This part carries the motor's push down through the pipette's hollow neck to the bar that moves the pistons, and a spring brings it back. Heights count down from the neck's top face, at the start of the stroke.

- Motor screw: only touches, and the head must turn freely under it. Its end is 1 mm down, a 1.6 mm flat that widens to 3 mm over 1 mm. It pushes with at most 35 N.
- Neck: the bore narrows from 9.4 to 8.6 mm at a step 38 mm down. Below that it is 4.6 mm at its narrowest, to 51.5 mm. The part goes in from above.
- Spring: 8 mm outside, 0.8 mm wire. It stands on the step, 34.5 mm long, and always pushes up with 11 to 19 N.
- Bar: top at 54 mm, with a 2.2 mm slot into a pocket 4.6 mm wide, from 55.8 to 60 mm. It pulls back with 4 N, or 11 N on its upper stop. A 2 × 1.5 mm O-ring on top takes up play.

Travel is 14 mm, plus 1 mm at each end. Volume: 5,000 a year.

The screw must push without turning the rod, so the top is only a cup, 1 mm deep and 3.8 mm wide at its mouth, that centres the screw's end. At 35 N the 1.6 mm flat presses with 35 / 2.0 = 17 MPa, and the spring keeps up part of that for good. PEI creeps little under such a load and can be moulded to shape.

The head is 8.4 mm across, wide enough to cover the spring yet free in the neck. Its underside lies 3.5 mm down, which gives the spring its 34.5 mm. A cone below it centres the top coil.

The 4.2 mm shaft has 0.2 mm a side in the narrow bore. The knob at its foot is 4 mm across and so passes the same bore from above. It hooks under the roof of the bar's pocket, on a 2 mm stem. There 11 N makes 11 / 3.14 = 3.5 MPa, besides what the O-ring's squeeze adds.

The shoulder stands 1.15 mm above the bar and squeezes the 1.5 mm O-ring by about a quarter. The mould parts through the axis, and one slide forms the cup.

The part in FreeCAD (millimetres):

```python
"""Pushrod. Heights count up from a zero 93 mm below the neck's top face, at the start of the stroke."""

import FreeCAD as App
import Part
from FreeCAD import Vector

NECK_TOP = 93
KNOB_Z = 35.7
ROD_SHOULDER = 40.15
ROD_HEAD = 89.5
ROD_HEAD_R = 4.2
STEM_D = 2


def turned(*points):
    """An outline of (r, z) points, turned about Z."""
    outline = [Vector(r, 0, z) for r, z in points]
    face = Part.Face(Part.makePolygon(outline + [outline[0]]))
    return face.revolve(Vector(0, 0, 0), Vector(0, 0, 1), 360)


cup = NECK_TOP - 1

result = turned((0, KNOB_Z), (2, KNOB_Z), (2, KNOB_Z + 1.5), (STEM_D / 2, KNOB_Z + 1.5), (STEM_D / 2, ROD_SHOULDER), (2.1, ROD_SHOULDER),
              (2.1, ROD_HEAD - 2), (3, ROD_HEAD), (ROD_HEAD_R, ROD_HEAD), (ROD_HEAD_R, NECK_TOP), (1.9, NECK_TOP), (1, cup), (0, cup))
Part.show(result)
```
